Two of the four wheels on a plotter's carriage must be pressed against their track at assembly, and again when they wear. Design the adjuster between wheel and carriage plate; 3,000 a year.

The plate is 2 mm thick with a 7.2 mm hole. An M5 bolt comes through the plate, the adjuster and the wheel's bearings into a lock nut, and clamps them together. The gap from the plate to the first bearing is 12 mm. That bearing's inner ring is 8.5 mm across; the outer ring begins right beside it and must turn freely. The wheel's axis has to shift by at least 0.5 mm either way while a common spanner holds the setting. A knock puts up to 50 N sideways on the wheel. Rooms are dry, but hands touch the part.

Turning a bolt hole that sits off centre gives the shift, so this is a spacer with an eccentric bore. Hexagon bar, 10 mm across flats, brings the spanner's grip with it. I choose 303 stainless: it cuts freely and needs no plating, which would eat into the 0.1 mm of play in the plate.

A 7.1 mm boss turns in the plate's hole. It is 0.3 mm shorter than the plate is thick, so the bolt's head clamps the plate and not the boss. The 5.1 mm bore lies 0.6 mm off centre, which moves the wheel 0.6 mm either way and leaves 3.55 - 2.55 - 0.6 = 0.4 mm of wall; more throw would make the boss too thin.

At the wheel's end a nose, 7.8 mm across and 1.5 long, keeps the hexagon off the bearing. It must stay within the inner ring's radius of 4.25 mm, whatever the bolt's play: an M5 thread may measure only 4.83 mm, so the bolt can lie 0.135 mm off centre in the 5.1 mm bore, and the bearing 0.085 mm off centre on the bolt. Centred on the hexagon, a 7.3 mm nose would reach 3.65 + 0.6 + 0.22 = 4.47 mm and rub on the outer ring, and a 7 mm one would still reach 4.32 mm. So the nose is centred on the bore: its edge reaches 3.9 + 0.22 = 4.12 mm at most, 0.13 mm inside the inner ring's rim, and 3.9 - 2.55 = 1.35 mm of wall is left all round.

CAD program (OpenSCAD, mm):

```openscad
// Carriage eccentric.

$fn = 96;

SPACER_BORE = 5.1;
ECCENTRIC_AF = 10;
ECCENTRIC_BOSS_D = 7.1;
ECCENTRIC_NOSE_D = 7.8;  // centred on the bore, to stay clear of the bearing's outer ring
ECCENTRIC_NOSE = 1.5;
ECCENTRIC_THROW = 0.6;  // leaves a wall on the boss
EDGE = 0.3;  // the boss stops this far short of the plate's face; its lead-in is half of it
X_SPACER = 12;
CARRIAGE_T = 2;
eps = 0.01;

length = X_SPACER;
plate = CARRIAGE_T;

boss = ECCENTRIC_BOSS_D / 2;
top = length + plate - EDGE;

difference() {
    union() {
        // hexagon
        translate([0, 0, ECCENTRIC_NOSE])
            cylinder(r = ECCENTRIC_AF / 2 / cos(30), h = length - ECCENTRIC_NOSE, $fn = 6);

        // nose
        translate([-ECCENTRIC_THROW, 0, 0])
            cylinder(d = ECCENTRIC_NOSE_D, h = ECCENTRIC_NOSE + eps);

        // boss, with its lead-in
        rotate_extrude()
            polygon([
                [0, length - eps],
                [boss, length - eps],
                [boss, top - EDGE / 2],
                [boss - EDGE / 2, top],
                [0, top]
            ]);
    }

    // bore
    translate([-ECCENTRIC_THROW, 0, -eps])
        cylinder(d = SPACER_BORE, h = top + 2 * eps);
}
```
